One spring contact joins one chip lead to a board, in a burn-in socket at up to 150 °C. Measure y outward from the socket's centre, z up, board face at z 3.3.

- Press about 0.5 N on a lead foot 0.1 to 0.2 thick, on a ledge at z 14.0, near y 9.7.
- Reach over a lip at y 10.1 to 10.35, top z 14.2.
- A cam enters at y 11.56, z 17, drops 2 mm and pushes out to y 13.3. The contact must then clear chip tips at y 10.1, for 0.8 N at most.
- Stay within y 14.0.
- Neighbours stand 0.5 apart, in slits of 0.24.
- The floor is at z 4.7, 1.1 thick, with a 0.7 x 0.24 hole at y 7.5. The board is 1.6 thick, its hole 0.7.
- A wall over y 6.0 to 7.0, at z 5.25, holds it down.
- 0.5 A, 50 mΩ, 8,000 openings.
- 800,000 yearly; the same tooling must also put tails at y 9.0 and 10.5.

With neighbours 0.5 mm apart there is no room to bend sideways, so the contact is a flat blank that flexes in its own plane. Strip 0.2 mm thick fits the slits. One die stamps it, and only the tail punches change.

A tall bow, its back at y 13.45, does the bending, over about 6 mm. Opening turns the head by 10.2°, which stresses the bow to 0.178 x 127,000 x 0.45/(2 x 6) = about 850 MPa. That calls for mill-hardened beryllium copper, which yields at 1,100 MPa. The bow tapers from 0.5 to 0.4 mm, as the bending moment falls towards the top.

Above it a stiffer stem carries an upright lever for the cam and an arm that arches over the lip. The beak is drawn 0.12 mm below the ledge, so it presses even on thin leads. Open, it stands at y 10.3.

Two barbs bite 0.1 mm each into the ends of the floor hole, and a toe reaches under the wall. Gold over nickel keeps the resistance low.

The part in CadQuery (millimetres):

```python
"""Inner contact."""

import cadquery as cq

PLAY = 0.1
WALL = 1.1
SEAT_Z = 14
LIP_Z = 14.2  # unbroken stop for the tips of the leads, under the beaks
UNDER_Z = 3.6
BED_Z = UNDER_Z + WALL
STRIP_T, PRELOAD = 0.2, 0.12  # opposite beaks settle 19.35 apart on 0.15 leads, and press with 0.5 N, or 0.37 N against friction
NOSE_Y, BEAK_Z, THROAT_Z = 9.15, 14.55, LIP_Z + 0.05  # the beak arches over the seat's lip
LEVER_Y, LEVER_Z, LEVER_W, LEVER_ROOT_W = 11.6, 17.05, 0.3, 0.55
BOW_Y, BOW_R, BOW_RISE, BOW_Z, KNEE_Z = 13.45, 1.6, 0.2, 9.3, 10.1  # the bow lifts off the bed at the heel, and thickens into a stiff stem at the knee
BOW_W, BOW_TOP_W, STEM_W = 0.5, 0.4, 0.7  # tapered for an even stress
TOE_Y, HEEL_Y, FOOT_Z = 6.4, 11.8, BED_Z + 0.55
TAIL_Z = 0.2  # the socket's locating pegs reach down to z 0, so they enter the board before the tails
TAIL_W, ANCHOR_W, ANCHOR_BITE, ANCHOR_Z = 0.4, 0.7, 0.1, UNDER_Z + 0.7  # two square-backed barbs bite into the ends of the hole
TAIL_ROWS = {"Inner contact": 7.5, "Middle contact": 9, "Outer contact": 10.5}  # for plated holes of 0.7 at 1.5 along a row


def contact_outline(tail_y):
    """The blank's edge in four runs of corners (y, z, radius), from the tail's tip round and back to it."""
    tip, r = SEAT_Z - PRELOAD, 0.15

    def tail(side):
        steps = [(TAIL_W / 2, TAIL_Z, r), (TAIL_W / 2, UNDER_Z, r), (ANCHOR_W / 2 + ANCHOR_BITE, ANCHOR_Z - r, r),
                 (ANCHOR_W / 2 + ANCHOR_BITE, ANCHOR_Z, 0.05), (ANCHOR_W / 2 - PLAY, ANCHOR_Z, 0.1), (ANCHOR_W / 2 - PLAY, BED_Z, 0.1)]
        return [(tail_y + side * half, z, radius) for half, z, radius in steps]

    return {
        "back": [*tail(1), (HEEL_Y, BED_Z, BOW_R), (BOW_Y, BED_Z + BOW_RISE, BOW_R), (BOW_Y, KNEE_Z, 2 * BOW_R), (LEVER_Y + LEVER_ROOT_W, THROAT_Z, 2 * BOW_R),
                 (LEVER_Y + LEVER_W, LEVER_Z, 0.14), (LEVER_Y, LEVER_Z, 0.14)],
        "head": [(LEVER_Y, BEAK_Z, 2 * r), (NOSE_Y + 0.35, BEAK_Z, 0.4), (NOSE_Y, SEAT_Z + 0.2, 2 * r)],
        "front": [(NOSE_Y, tip, 0.07), (NOSE_Y + 0.15, tip, 0.07), (NOSE_Y + 0.45, THROAT_Z, 2 * r), (LEVER_Y, THROAT_Z, 0.2),
                  (BOW_Y - STEM_W, KNEE_Z, BOW_R), (BOW_Y - BOW_TOP_W, BOW_Z, BOW_R), (BOW_Y - BOW_W, FOOT_Z, BOW_R - 2 * r), (TOE_Y, FOOT_Z, r)],
        "toe": [(TOE_Y, BED_Z, r), *tail(-1)[::-1]],
    }


tail_y = TAIL_ROWS["Inner contact"]

outline = sum(contact_outline(tail_y).values(), [])
corners = [(y, z) for y, z, _ in outline]
blank = cq.Sketch().polygon([*corners, corners[0]])
for y, z, radius in outline:
    blank = blank.reset().vertices(cq.selectors.NearestToPointSelector((y, z, 0))).fillet(radius)

result = cq.Workplane("YZ").placeSketch(blank.reset()).extrude(STRIP_T / 2, both=True)
```
